Castors, drive wheels, battery and superstructure of a 72 kg indoor robot meet in its base plate, 2,000 a year. From its middle (x across, y aft, in mm), eight posts with 8 mm pilots stand at ±220/±100 and ±68/±225; upright 3 mm suspension plates at x ±125 and ±175 have 20 mm tabs at y −100 and 68; and four castors, 350 N each at worst, swivel in a 55 mm radius at ±167/±188, under brackets turned 45° across the corners with 4 x 10 mm tabs ±61.5/±15 from the swivel. The drive wheels need x beyond 181 within y ±73 and leave sideways; M4 screws hold the skirt from below at ±230/±125 and ±62/±257.5, and equipment from above at ±70/125, ±70/195, ±30/246 and ±42/−238; a 14 mm drain pipe is welded in at −41/−209.5 and 9.3 mm bosses pass at ±95/−259; the skirt leaves 491 x 536 mm.

So many openings and tab slots in one flat piece point to laser cutting. I take 3 mm S235, because brackets and suspension plates can be welded to it, and powder-coat it with them.

The slots are 0.2 mm larger than their tabs, so the plate locates everything for welding. Each castor gets a 114 mm hole, 2 mm clear of its sweep. That circle runs past the plate's rounded corner, so I open it outward 88 mm wide, which leaves no thin horns. The wheel wells are open at the side and 154 mm long. Between well and castor hole a bridge about 55 mm wide remains, and the outer posts stand on it.

Post pilots sit in 8.2 mm holes. These are plugged for the coating, because 0.06 to 0.1 mm of powder on the wall would take up to all of the pilots' 0.2 mm play. The sixteen M4 points are 5.4 mm holes for clinch nuts, since 3 mm is thin for a thread. The nuts are pressed in before the coating, and their threads are plugged too. Cut edges are broken by 0.25 mm for the fitters' hands; the fastener holes stay square.

The model, in CadQuery:

```python
"""Bottom plate."""

import math
import cadquery as cq

BASE_L, BASE_W = 580, 535
END_R, SIDE_R, CORNER_R = 800, 1100, 115
NOSE_TAB_X = 95
NOSE_SCREW_INSET = 25
DRAIN = (-41, -209.5)
PIPE_D = 14
BOSS_D = 8.5
EDGE_BREAK = 0.25  # brushed onto the cut edges of the sheets that hands meet, but for the fastener holes
PLATE_T, PLATE_INSET, SKIRT_SCREW_INSET = 3, 22.5, 30
POST_PILOT = (8, 2.5)
FOOT_POST, END_POST = (220, 100), (68, 225)
TAB_L, TAB_PLAY = 20, 0.2
WELL_X = 180
WELL_L = 154
WELL_RELIEF = (2, 110)  # where the motor cover's screws pass
CASTOR_X, CASTOR_Y, CASTOR_OPENING, CASTOR_MOUTH, CASTOR_TURN = 167, 188, 114, 88, 45  # as far into the corners as the wheels can swivel
STOOL_SPAN = 123
STOOL_T = 4
STOOL_TAB_Y = 15
DRIVER_Y = 160
DRIVER_HOLES = (140, 70)
LIDAR_Y = -238
STAND_HOLES = 84
PANEL_Y = 273
PANEL_HOLES = 60
ROCKER_X = 150
PIVOT = (-100, 43)
STRUT_Y = 68
CHEEK_GAP = 47
CLINCH = {3: 4.2, 4: 5.4, 5: 6.4}  # holes for self-clinching nuts and standoffs
SIDES = (1, -1)


def corners(x, y):
    return [(sx * x, sy * y) for sy in (-1, 1) for sx in SIDES]


def grid(size, at=(0, 0)):
    return [(at[0] + x, at[1] + y) for x, y in corners(size[0] / 2, size[1] / 2)]


def corner_centre():
    """Where the base's corner arc has its centre, so that it touches the side arc and the end arc."""
    side, end = cq.Vector(BASE_W / 2 - SIDE_R, 0), cq.Vector(0, BASE_L / 2 - END_R)
    a, b, way = SIDE_R - CORNER_R, END_R - CORNER_R, (end - side).normalized()
    span = (end - side).Length
    along = (a * a - b * b + span**2) / (2 * span)
    return side + way * along + cq.Vector(-way.y, way.x) * math.sqrt(a * a - along * along)


def end_y(x, inset):
    return BASE_L / 2 - END_R + math.sqrt((END_R - inset) ** 2 - x * x)


def side_x(y, inset):
    return BASE_W / 2 - SIDE_R + math.sqrt((SIDE_R - inset) ** 2 - y * y)


POSTS = corners(*FOOT_POST) + corners(*END_POST)
CHEEKS = [s * ROCKER_X + k * (CHEEK_GAP + PLATE_T) / 2 for s in SIDES for k in SIDES]
SKIRT_SCREWS = corners(side_x(125, SKIRT_SCREW_INSET), 125) + corners(62, end_y(62, SKIRT_SCREW_INSET))
NOSE_SCREWS = [(s * NOSE_TAB_X, -end_y(NOSE_TAB_X, NOSE_SCREW_INSET)) for s in SIDES]
PANEL_SCREWS = [(s * PANEL_HOLES / 2, PANEL_Y - 27) for s in SIDES]
STAND_SCREWS = [(s * STAND_HOLES / 2, LIDAR_Y) for s in SIDES]


def plan(inset):
    """The base's outline from above, drawn in by inset."""
    corner = corner_centre()
    side, end = cq.Vector(BASE_W / 2 - SIDE_R, 0), cq.Vector(0, BASE_L / 2 - END_R)
    a, b = (corner + (corner - centre).normalized() * (CORNER_R - inset) for centre in (side, end))
    outline = cq.Workplane("XY").moveTo(a.x, -a.y)
    for s in SIDES:
        outline = (
            outline.radiusArc((s * a.x, s * a.y), inset - SIDE_R)
            .radiusArc((s * b.x, s * b.y), inset - CORNER_R)
            .radiusArc((-s * b.x, s * b.y), inset - END_R)
            .radiusArc((-s * a.x, s * a.y), inset - CORNER_R)
        )
    return outline.close()


STOOL_TABS = corners(STOOL_SPAN / 2, STOOL_TAB_Y)
DRIVER_SCREWS = grid(DRIVER_HOLES, (0, DRIVER_Y))
PLATE_NUTS = DRIVER_SCREWS + PANEL_SCREWS + STAND_SCREWS
PILOT_HOLE = POST_PILOT[0] + TAB_PLAY


def wells(x, length, radius):
    return (
        cq.Workplane("XY")
        .rarray(BASE_W, 1, 2, 1)
        .rect(BASE_W - 2 * x, length)
        .extrude(PLATE_T)
        .edges("|Z")
        .fillet(radius)
    )


castor_openings = (
    cq.Workplane("XY")
    .circle(CASTOR_OPENING / 2)
    .extrude(PLATE_T)
    .moveTo(0, CASTOR_OPENING / 2)
    .rect(CASTOR_MOUTH, CASTOR_OPENING)
    .extrude(PLATE_T)
    .pushPoints(STOOL_TABS)
    .rect(STOOL_T + TAB_PLAY, TAB_L / 2 + TAB_PLAY)
    .extrude(PLATE_T)
    .rotate((0, 0, 0), (0, 0, 1), -CASTOR_TURN)
    .translate((CASTOR_X, CASTOR_Y, 0))
    .mirror("YZ", union=True)
    .mirror("XZ", union=True)
)

plate = (
    plan(PLATE_INSET)
    .extrude(PLATE_T)
    .cut(wells(WELL_X, WELL_L, 8))
    .cut(wells(WELL_X - WELL_RELIEF[0], WELL_RELIEF[1], WELL_RELIEF[0]))
    .cut(castor_openings)
    .pushPoints([(x, y) for x in CHEEKS for y in (PIVOT[0], STRUT_Y)])
    .rect(PLATE_T + TAB_PLAY, TAB_L + TAB_PLAY)
    .cutBlind(PLATE_T)
    .pushPoints([(x, y - 5) for x, y in NOSE_SCREWS])
    .slot2D(10 + BOSS_D + 4, BOSS_D + 4, 90)
    .cutBlind(PLATE_T)
    .pushPoints([DRAIN])
    .circle((PIPE_D + TAB_PLAY) / 2)
    .cutBlind(PLATE_T)
)

# the fastener holes come after the edge break and stay sharp
result = (
    plate.faces("|Z")
    .edges()
    .chamfer(EDGE_BREAK)
    .pushPoints(POSTS)
    .circle(PILOT_HOLE / 2)
    .cutBlind(PLATE_T)
    .pushPoints(SKIRT_SCREWS + PLATE_NUTS)
    .circle(CLINCH[4] / 2)
    .cutBlind(PLATE_T)
)
```
